A motor drives a 10 mm rod in line with it, and you are designing the piece that joins them. Distances are from the motor's flange. The motor's spline runs from a shoulder at 10 mm to 30 mm: module 0.6, 18 teeth, 12 mm across, 25°, with an M4 thread in its end. The rod's spline, module 0.6, 15 teeth, 10 mm across, 25°, begins at 39.5 mm. The rod must be free to float endwise. When the motor is drawn off, your part comes with it and the rod stays behind. All this happens inside a hollow pulley with a 21 mm bore, from 5 to 57 mm, which turns at its own speed. Peak torque is 3 N m, reversing, at up to 5,200 rpm. It is greased at assembly and then out of reach. 300 a year.

The bore of 21 mm sets the diameter: 18 mm leaves 1.5 mm all round and still 2.7 mm of wall outside the larger spline's relief. The sleeve runs from 10 to 55 mm.

A 3 mm web divides it. An M4 screw through the web holds the sleeve to the motor's shaft, so the two come off together. Its head lies in a 7.5 mm bore and goes in through the rod's socket, whose bore is 8.4 mm. The rod's end has 14 mm of socket with 0.03 mm of flank play, so it can slide.

At 3 N m the smaller spline bears at about 650 N / 168 mm² = 4 MPa. I choose 42CrMo4 as sold because the sliding flanks reverse and cannot be inspected. The sleeve is turned from bar, and its splines are slotted from both ends, one tooth space at a time, as no broach can pass the web. Since the sockets are blind, a relief 2 mm wide at each floor lets the tool run out and takes the chips of each stroke.

CAD program (build123d, mm):

```python
"""Coupling sleeve."""

import math
from collections import namedtuple
from build123d import *

def polar(r, angle):
    return r * math.cos(math.radians(angle)), r * math.sin(math.radians(angle))


def spaced(count, first=0):
    return [first + 360 * k / count for k in range(count)]


Motor = namedtuple("Motor", "flange flange_t flats corners length boss_d pilot_d pcd screw shaft_d shaft_l")
WRIST_MOTOR = Motor(70, 8, 66, 70, 166, 26, 50, 75, 5, 14, 30)
MOTOR_COLLAR = 10
Teeth = namedtuple("Teeth", "module count tip_d angle backlash", defaults=(0,))
SPLINE_32, SPLINE_20, SPLINE_12, SPLINE_10 = (Teeth(0.6, z, d, 25) for z, d in ((51, 32), (32, 20), (18, 12), (15, 10)))
SPLINE_PLAY = 0.03
CHIP_ROOM = 2
MOTOR_SOCKET = (MOTOR_COLLAR, WRIST_MOTOR.shaft_l)
HUB_END = WRIST_MOTOR.shaft_l + CHIP_ROOM + 3
SLEEVE_SOCKET = (41, 55)
SLEEVE = [(5.2, MOTOR_COLLAR, 0.3), (9, MOTOR_COLLAR, 0.5), (9, 55, 0.5), (4.2, 55, 0.3), (4.2, 41), (5.3, 41), (5.3, 39), (3.75, 39), (3.75, HUB_END), (2.25, HUB_END), (2.25, 32), (6.3, 32), (6.3, 30), (5.2, 30)]


def outline(points):
    """A face in XY through the points; a third number chamfers that corner, or rounds it if negative."""
    corners = []
    for before, here, after in zip([points[-1], *points], points, [*points[1:], points[0]]):
        p = Vector(here[:2])
        a, b = (Vector(before[:2]) - p).normalized(), (Vector(after[:2]) - p).normalized()
        size, half = here[2] if len(here) > 2 else 0, math.radians(a.get_angle(b)) / 2
        back = size if size >= 0 else -size / math.tan(half)
        crown = p + (a + b).normalized() * (size - size / math.sin(half)) if size < 0 else None
        corners.append((p + a * back, crown, p + b * back))
    edges = []
    for (start, crown, end), (following, _, _) in zip(corners, [*corners[1:], corners[0]]):
        if (end - start).length > 1e-6:
            edges.append(Edge.make_line(start, end) if crown is None else Edge.make_three_point_arc(start, crown, end))
        edges.append(Edge.make_line(end, following))
    return Face(Wire(edges))


def turned(profile, at=Plane.XY):
    """The solid of a (radius, height) outline about the plane's normal."""
    side = Plane(at.origin, x_dir=at.x_dir, z_dir=-at.y_dir)
    return Solid.revolve(side * outline(profile), 360, Axis(at.origin, at.z_dir))


def cut(*solids):
    for solid in solids:
        add(solid, mode=Mode.SUBTRACT)


def slab(face, at, start, end):
    """A face of XY, laid on the plane and extruded between two heights."""
    return Solid.extrude(at.offset(start) * face, at.z_dir * (end - start))


def root_d(teeth):
    return teeth.tip_d - 4.5 * teeth.module


def shift(teeth):
    return (root_d(teeth) / teeth.module - teeth.count + 2.5) / 2


def half_tooth(teeth, r):
    """Half the angle, in degrees, that an involute tooth takes at radius r."""
    angle, pitch_r = math.radians(teeth.angle), teeth.module * teeth.count / 2
    thick = teeth.module * (math.pi / 2 + 2 * shift(teeth) * math.tan(angle)) - teeth.backlash
    roll = math.acos(min(pitch_r * math.cos(angle) / r, 1))
    return math.degrees(thick / 2 / pitch_r + math.tan(angle) - angle - math.tan(roll) + roll)


def toothed(teeth, socket=False):
    """The corners of a spline, or of the socket that takes it."""
    root, tip = root_d(teeth) / 2, teeth.tip_d / 2
    radii = (tip - 1.4 * teeth.module, (root + tip) / 2, tip + 0.15) if socket else (root, (root + tip) / 2, tip)
    flank = [(r, half_tooth(teeth, r) + socket * math.degrees(SPLINE_PLAY / 2 / r)) for r in radii]
    return [polar(r, middle + a) for middle in spaced(teeth.count) for r, a in [*((r, -a) for r, a in flank), *flank[::-1]]]


def cut_socket(teeth, start, end):
    cut(slab(outline(toothed(teeth, True)), Plane.XY, start, end))


with BuildPart() as sleeve:
    add(turned(SLEEVE))
    cut_socket(SPLINE_12, *MOTOR_SOCKET)
    cut_socket(SPLINE_10, *SLEEVE_SOCKET)

result = sleeve.part
```
